- For lifting a 25 kg line robot out of its crate with one hand.
- It stands on the robot's roof, a flat 3 mm plastic skin. Datum: the skin's top, midway between the screws.
- Two steel posts under the skin have M5 threads at x = ±52; the skin has 5.5 mm holes there. The screws are cap screws with 8.5 mm heads, put in from above, and they also clamp the skin.
- Load: 245 N, doubled for a jerk: 490 N upward.
- Four fingers must fit through.
- It must not conduct electricity to the hand, nor feel like bare metal at -40 °C.
- Snow and sun; easy to see.
- Yearly number: 100.

The hand must be kept from current and cold, so metal is out. Phenolic laminate insulates and comes as flat sheet: the handle is routed from 14 mm stock and painted yellow, without a mould.

It is 176 mm long and 60 high. At -40 °C the hand is gloved, and a finger in a winter glove is about 28 mm thick, so four need 112 mm. The opening is 124 wide and 45 high with a straight top, which leaves 114 between its 5 mm corners. An arched opening 84 wide takes four bare fingers, but it is 28 mm too narrow for the gloves, and only 12 high at its ends. The outline is straight on top as well: an arch of this size is only 37 high at the opening's ends, where the opening reaches 50.

The grip is 10 mm deep. Square edges would cut into the fingers, so a 3 mm rounding runs round the opening and the outline. With 490 N spread over the opening, taken as a plain beam, the moment is 490 x 124 / 8 = 7600 N mm, and over the rounded section's 204 mm³ the stress is 37 MPa.

Screws at x = ±52 would stand inside this opening, with their steel heads where the fingers go. They stand at ±77 instead, which leaves 10 mm between opening and notch. The designers of the front hanger, which carries the posts, and of the shell are asked to move the posts and the skin's holes out by 25 mm each, from ±52 to ±77. The hanger's top is free there and the roof is flat. The handle doesn't fit until both have moved.

Each foot is notched from above and open to the end. The notch is 10 mm wide, so the 8.5 mm screw head drops in with 2 mm of laminate on both sides. It stops 6 mm above the roof, and the screw clamps that 6 mm together with the skin. A 5 mm sill joins the feet, so the handle is one piece to fit; the rounding takes 3 mm of the sill's edges.

CAD program (build123d, mm):

```python
"""Handle."""

from build123d import *

PZ = (0, 0, 1)
DOWN = (Align.CENTER, Align.CENTER, Align.MAX)
SIDES = (1, -1)  # +X end, -X end
CLEAR = {3: 3.4, 4: 4.5, 5: 5.5, 6: 6.6}
HANDLE_X, HANDLE_H, HANDLE_T, HANDLE_BOLT_X, HANDLE_SEAT = 88, 60, 14, 77, 6
HANDLE_WINDOW = (62, 5, 50)  # half length, sill, underside of the grip: four fingers in winter gloves
HANDLE_LEG_X, HANDLE_FOOT_H, HANDLE_ROUND = 71, 12, 3  # outside of the legs, top of the feet, rounding of the edges


def seat(point, facing):
    """The place on a face where a screw or hole sits: its z looks out of the work."""
    return Location(Plane(point, z_dir=facing))


def drill(points, facing, d, depth):
    with Locations(*[seat(p, facing) for p in points]):
        Cylinder(d / 2, depth, align=DOWN, mode=Mode.SUBTRACT)


half, sill, grip = HANDLE_WINDOW
end = [(HANDLE_X, 0), (HANDLE_X, HANDLE_FOOT_H), (HANDLE_LEG_X, HANDLE_FOOT_H), (HANDLE_LEG_X, HANDLE_H)]
with BuildPart() as handle:
    with BuildSketch(Plane.XZ) as outline:
        Polygon(*end, *[(-x, z) for x, z in end[::-1]], align=None)
        fillet([v for v in outline.vertices() if round(abs(v.X)) == HANDLE_LEG_X], 8)
    extrude(amount=HANDLE_T / 2, both=True)
    with BuildSketch(Plane.XZ):
        with Locations((0, (sill + grip) / 2)):
            RectangleRounded(2 * half, grip - sill, 5)
    extrude(amount=HANDLE_T, both=True, mode=Mode.SUBTRACT)
    # from the grip's four edges the rounding runs on round the opening and the outline
    fillet([e for e in handle.edges().filter_by(Axis.X) if e.center().Z > HANDLE_H / 2], HANDLE_ROUND)
    with BuildSketch(Plane.XY.offset(HANDLE_SEAT)):
        with Locations(*[(side * (HANDLE_BOLT_X + 10), 0) for side in SIDES]):
            SlotCenterToCenter(20, 10)
    extrude(amount=HANDLE_H, mode=Mode.SUBTRACT)
    drill([(side * HANDLE_BOLT_X, 0, HANDLE_SEAT) for side in SIDES], PZ, CLEAR[5], HANDLE_SEAT)

result = handle.part
```
